Small covers in a cart's steel deck give access to the wheel bearings. Each cover is held at both ends, and this part is the support under one end.

Take the inner upright plate's face as zero across the cart, and the seam at the cover's end as zero along it:
- A second upright plate faces the first at 105. The part bridges the two.
- The cover is 8 thick and its underside is the part's top face. Two countersunk M8 × 20 screws come down 20 inside the seam, at 18 and 73 across.
- The deck's edge lies 1.5 outside the seam and should find some support too.
- One person may stand on the cover, 1 kN.
- At least 300 must stay open between the supports of one cover, whose seams are 420 apart.
- 96 are needed each year.

The part is a short bridge with two threads. I cut it by laser from 10 mm S355 as a 105 × 60 mm rectangle that fills the gap and is welded at both ends.

The 60 mm width is centred on the screws. It reaches 10 mm outside the seam, so the deck's edge lies on it as well, and 50 mm inside. That leaves 320 mm open between two ledges.

The M8 threads go right through the plate. A 20 mm screw has 12 mm left below the cover, so it uses the full 10 mm. I drill and tap them after welding, because the heat would otherwise shift them against the cover's holes.

Strength is no issue: 1 kN at mid-span gives 26 N m, or 26 MPa.

CAD program (build123d, mm):

```python
"""Corner ledge.

x counts from the cart's middle, so the inner plate's face lies at 1370. y counts from the screws, 20 inside the seam. The underside lies on z = 0.
"""

from build123d import *

RAIL_X = 1270
PLATE = 10
SKIRT_X = 1475  # inner face
WHEEL_BOX = 90  # from a wheel's middle to the webs on each side
CORNER_X, CORNER_Y, CORNER_LEDGE = (1350, 1465), (1130, 1550), 60
SCREW_EDGE = 20
BOTH = (-1, 1)


def four(pitch, centre=(0, 0)):
    return [(centre[0] + s * pitch[0] / 2, centre[1] + e * pitch[1] / 2) for e in BOTH for s in BOTH]


CORNER_MIDDLE = (sum(CORNER_X) / 2, sum(CORNER_Y) / 2)
CORNER_SIZE = (CORNER_X[1] - CORNER_X[0], CORNER_Y[1] - CORNER_Y[0])
CORNER_PITCH = (CORNER_SIZE[0] - 2 * SCREW_EDGE - 20, CORNER_SIZE[1] - 2 * SCREW_EDGE)
CORNER_HOLES = four(CORNER_PITCH, (8, 0))  # clear of the wheel web


def rect(x0, x1, y0, y1, radius=0, mode=Mode.ADD):
    with Locations(((x0 + x1) / 2, (y0 + y1) / 2)):
        if radius:
            RectangleRounded(abs(x1 - x0), abs(y1 - y0), radius, mode=mode)
        else:
            Rectangle(abs(x1 - x0), abs(y1 - y0), mode=mode)


def holes(d, points, top, depth=None):
    with Locations(*[(x, y, top) for x, y in points]):
        Hole(d / 2, depth)


with BuildPart() as piece:
    with BuildSketch():
        rect(RAIL_X + WHEEL_BOX + PLATE, SKIRT_X, -CORNER_LEDGE / 2, CORNER_LEDGE / 2)
    extrude(amount=PLATE)
    holes(8, [(CORNER_MIDDLE[0] + x, 0) for x, _ in CORNER_HOLES[:2]], PLATE)

result = piece.part
```
